Each end of a welded steel switchgear box needs a frame on which a removable cover seals. We build 600 boxes a year, so 1,200 frames.

Take the middle of the opening as datum. The box is 210 x 281 mm inside; two of its corners are bends with a 3 mm radius, the other two are square. The cover is held by eight M5 screws in closed nuts with a 7 mm shank and an 8.5 mm head, at ±98.5 mm across and ±134 mm up, and midway on each side. The gasket is 3 mm foam, squeezed to 2 mm under the cover.

The finished drive must slide in through the frame. Its side plates are 178 mm wide and 250 mm high, and reach 125.5 mm above the datum and 124.5 mm below. Two things stand out past them: at the drive's outer end, the position pointer's link and crank reach 90.9 mm to the rear of the datum, and the shock absorbers reach 125.3 mm below it. The box hangs outdoors and must be IP54.

Two things meet in the rim: it must let the drive pass, and still hold the nuts and a gasket. I make it 14 mm wide. That leaves a window of 182 x 253 mm, 2 mm wider than the drive's plates on each side and 1 mm clear above them. The shock absorbers pass with 1.2 mm below. The pointer's link and crank have only 0.1 mm at the rear if the drive is kept in the middle. They come last, when the plates are already through, so the drive must be moved 1 mm to the front there; then they pass with 1.1 mm.

The nuts sit in 7.2 mm holes, 6.5 mm from the outer edge. This leaves 2.9 mm of steel outside each hole and 3.9 mm inside.

The outline fills the box's 210 x 281 mm, with 3 mm corners to suit the bends, so that it can be welded in all round without filler pieces. It is a flat piece of 4 mm mild steel. Laser cutting gives outline, window and holes in one go, and no bend disturbs the sealing face. It is coated with the box after welding.

The part in build123d (millimetres):

```python
"""End frame."""

from math import acos, sin, tan
from build123d import *

SHEET = 3  # the box's sheet; also its inside bend radius
CUT_PLAY = 0.2  # of a turned piece in a laser-cut hole
BOX_W = 216
BOX_H = 287
INNER_W, INNER_H = BOX_W - 2 * SHEET, BOX_H - 2 * SHEET
END_FRAME_T = 4
END_FRAME_RIM = 14
COVER_EDGE = 6.5
BLIND_NUT_D = 7
COVER_SCREWS = [(i * (INNER_W / 2 - COVER_EDGE), k * (INNER_H / 2 - COVER_EDGE)) for i in (-1, 0, 1) for k in (-1, 0, 1) if i or k]
CUT = Mode.SUBTRACT
FAR = 600


def outline(corners):
    """A face through corners (x, y) or (x, y, radius)."""
    edges, ends = [], []
    for before, here, after in zip([corners[-1], *corners], corners, [*corners[1:], corners[0]]):
        p = Vector(here[:2])
        if len(here) < 3:
            ends.append((p, p))
            continue
        a, b = (Vector(before[:2]) - p).normalized(), (Vector(after[:2]) - p).normalized()
        half = acos(a.dot(b)) / 2
        ends.append((p + a * (here[2] / tan(half)), p + b * (here[2] / tan(half))))
        edges.append(Edge.make_three_point_arc(ends[-1][0], p + (a + b).normalized() * (here[2] / sin(half) - here[2]), ends[-1][1]))
    edges += [Edge.make_line(a[1], b[0]) for a, b in zip(ends, [*ends[1:], ends[0]]) if (a[1] - b[0]).length > 1e-6]
    return Face(Wire(edges))


def oblong(x0, y0, x1, y1, r=0):
    return outline([(x, y, r) if r else (x, y) for x, y in ((x0, y0), (x1, y0), (x1, y1), (x0, y1))])


def centred(w, h, r=0):
    return oblong(-w / 2, -h / 2, w / 2, h / 2, r)


def disc(d, at=(0, 0)):
    return Pos(*at) * Face(Wire.make_circle(d / 2))


def layer(sketch, z0, z1, mode=Mode.ADD, plane=Plane.XY):
    """Extrudes a sketch between two heights over a plane."""
    extrude(plane.offset(z0) * sketch, amount=z1 - z0, dir=plane.z_dir, mode=mode)


def boss(d, z0, z1, at=(0, 0), mode=Mode.ADD, plane=Plane.XY):
    layer(disc(d, at), z0, z1, mode, plane)


def holes(d, places=((0, 0),), z0=-FAR, z1=FAR, plane=Plane.XY):
    for at in places:
        boss(d, z0, z1, at, CUT, plane)


t = END_FRAME_T
gap = 0
screw = BLIND_NUT_D + CUT_PLAY
window = True

with BuildPart() as sheet:
    layer(centred(INNER_W - 2 * gap, INNER_H - 2 * gap, SHEET), 0, t)
    if window:
        layer(centred(INNER_W - 2 * END_FRAME_RIM, INNER_H - 2 * END_FRAME_RIM, SHEET), 0, t, CUT)
    holes(screw, COVER_SCREWS)

result = sheet.part
```
